- The lower half of a blade holder on a toy drone's rotor. The two halves close round the rotor head and hold two folding blades.
- Datum: the mast's axis and the joint plane of the halves, in which the pitch axis x lies.
- Rotor head: 4.6 mm thick, with shoulders 2.2 mm in diameter out to x = 3.15 mm and bearing stubs 1.3 mm in diameter out to x = 5 mm, on both sides. The holder rocks up to 12 degrees on them.
- Upper half: 2.3 mm high. At x = ±12.5 mm it has pegs 2.8 mm in diameter that end 0.7 mm below the joint plane, each with a 0.9 mm hole right through. Two arms, 1.3 mm thick, leave it along y in the joint plane.
- Blade roots: 1.2 mm thick, centred on the joint plane, 3.4 mm in radius round the pegs. They fold 90 degrees each way.
- Each blade pulls outward with 4 N at 3,140 rpm.
- One size of screw serves the whole drone: 1.2 x 4 mm. 200,000 a year.

The screw sets the thickness. With 1.0 mm of plate under the peg, 3.0 mm of the screw is left for peg and upper half, which are exactly 3.0 mm high together, so its point ends flush. The jaw is 0.7 mm deep for half the blade's root, which makes the plate 1.7 mm.

The peg's end lands on the jaw's floor, so tightening can't pinch the blade. It keeps 0.1 mm on each face and folds freely.

A 6.5 mm square window clears the head and keeps the holder centred on its shoulders with 0.1 mm of play. Half-round grooves of 1.5 mm diameter form the lower bearings for the stubs, and a like groove clears the arms.

Beside the window the plate is widest, 8.6 mm. The two rails left there have about 1.8 mm² at the groove, so even if this half alone took the 4 N, they would see 2.2 MPa. Moulded nylon is tough enough for the knocks of landing. All recesses open to the joint plane or run straight through, so the mould needs no slides.

The model, in OpenSCAD:

```openscad
// Grip bottom.

$fn = 96;

PLAY = 0.2;  // between mouldings that slide or turn
CLEAR_D = 1.4;
STUB_D = 1.3;
PITCH_STUB = 5;
GRIP_END = 16;
GRIP_HALF = 4.3;
GRIP_WINDOW = 3.25;
GRIP_BOTTOM = 1.7;
GRIP_GAP = 0.7;
FOLD_X = 12.5;
ROOT_R = 3.4;
NECK_D = 1.3;
eps = 0.01;

// A convex outline, extruded with a chamfer round its top.
module chamfered(thick, c) {
    hull() {
        linear_extrude(thick - c) children();
        linear_extrude(thick) offset(delta = -c) children();
    }
}

module slot() {
    hull()
        for (s = [1, -1])
            translate([s * FOLD_X, 0]) circle(GRIP_END - FOLD_X);
}

// The wider middle; its flanks meet the slot's sides at x = block and run on inside it.
module belly(block) {
    slope = (GRIP_HALF - (GRIP_END - FOLD_X)) / (block - PITCH_STUB);
    y_end = GRIP_HALF - slope * (FOLD_X - PITCH_STUB);
    polygon([
        [-FOLD_X, -y_end], [-PITCH_STUB, -GRIP_HALF], [PITCH_STUB, -GRIP_HALF], [FOLD_X, -y_end],
        [FOLD_X, y_end], [PITCH_STUB, GRIP_HALF], [-PITCH_STUB, GRIP_HALF], [-FOLD_X, y_end]
    ]);
}

// One half of a blade holder, on z = 0, with the jaws' gap, the window and the bearing grooves.
module grip_plate(thick) {
    block = FOLD_X - ROOT_R - PLAY;
    gap_x = block - 0.05;
    difference() {
        union() {
            chamfered(thick, thick / 4) slot();
            chamfered(thick, thick / 4) belly(block);
        }
        translate([-GRIP_WINDOW, -GRIP_WINDOW, -eps])
            cube([2 * GRIP_WINDOW, 2 * GRIP_WINDOW, thick + 2 * eps]);
        for (a = [0, 180])
            rotate([0, 0, a])
                translate([gap_x, -GRIP_HALF, -eps])
                    cube([GRIP_END + 1 - gap_x, 2 * GRIP_HALF, GRIP_GAP + eps]);
        rotate([0, 90, 0])
            cylinder(d = STUB_D + PLAY, h = 2 * (PITCH_STUB + 0.2), center = true);
    }
}

// Built upside down, as it lies in its mould.
module grip_bottom() {
    difference() {
        grip_plate(GRIP_BOTTOM);
        rotate([90, 0, 0])
            cylinder(d = NECK_D + PLAY, h = 2 * (GRIP_HALF + eps), center = true);
        for (s = [1, -1])
            translate([s * FOLD_X, 0, -eps])
                cylinder(d = CLEAR_D, h = GRIP_BOTTOM + 2 * eps);
    }
}

grip_bottom();
```
